- Guides the sliding sleeve that centres a small screw under a suction nozzle, and keeps sleeve and spring from falling out.
- Datum: the nozzle's lower end face, on its axis.
- Nozzle: stainless, with a seat of 8.00 diameter, 3.5 deep, opening downward.
- Sleeve: stainless, 5.45 diameter, with a 6.3 collar whose underside rests 3.5 above the datum. Its tip is then 21 below the datum.
- A spring presses the collar down with 3 N. The sleeve slides up 4 at every screw, without oil.
- The tip may wander 0.1 from the axis.
- When slid back, at least 8 of the sleeve must stay exposed, to reach into recesses.
- Inside there is a vacuum of 0.8 bar; leakage past the sleeve should be small.
- 300 a year.

Stainless on stainless would gall when dry, so the bush is phosphor bronze.

Its length sets how far the tip wanders. The exposed sleeve allows it to hang 8.5 mm below the nozzle, and with the 3.5 mm seat it is 12 mm long. A 5.5 mm bore leaves 0.05 mm of play. The press fit closes it by about 0.02 mm inside the seat, so 0.03 mm is left there and the sleeve still slides. The tip, 12.5 mm further down, can then move 0.025 + (0.015 + 0.025) x 12.5/12 = 0.07 mm. The long, narrow gap also limits the leak.

The upper end is 8.03 mm in diameter, a press fit of 0.03 mm, ample against 3 N. A small chamfer starts it into the seat. Its top face stops the sleeve's collar, which overlaps the bore by 0.4 mm all round. The part below the nozzle is 7.5 mm in diameter, with a 1 mm wall.

Bore and seat are made in one chucking, so they run true to each other. The outside is nickel plated; both fits are masked.

The model, in OpenSCAD:

```openscad
// Guide bush. Guides the sleeve and, pressed into the nozzle, shuts it in with its spring.
//
// Drawn at its height in the machine: the datum, the nozzle's lower end face, is at z = 241.

$fn = 96;

eps = 0.01;

LEAD_IN = 0.5;
NOZZLE_Z = 241;
BUSH_Z = [232.5, 244.5];
BUSH_D = 7.5;
SLEEVE_D = 5.5;

BUSH_SEAT = 8;
BUSH_FIT = BUSH_SEAT + 0.03;
BUSH_OUTSIDE = [
    [BUSH_D - 2 * LEAD_IN, BUSH_Z[0]],
    [BUSH_D, BUSH_Z[0] + LEAD_IN],
    [BUSH_D, NOZZLE_Z - LEAD_IN],
    [BUSH_FIT, NOZZLE_Z],
    [BUSH_FIT, BUSH_Z[1] - 0.3],
    [BUSH_FIT - 0.6, BUSH_Z[1]]
];

// A piece from its outline, as [diameter, z] upward.
module turned(outside) {
    bottom = outside[0][1];
    top = outside[len(outside) - 1][1];
    rotate_extrude()
        polygon(concat(
            [[0, bottom]],
            [for (p = outside) [p[0] / 2, p[1]]],
            [[0, top]]
        ));
}

difference() {
    turned(BUSH_OUTSIDE);
    translate([0, 0, BUSH_Z[0] - eps])
        cylinder(d = SLEEVE_D, h = BUSH_Z[1] - BUSH_Z[0] + 2 * eps);
}
```
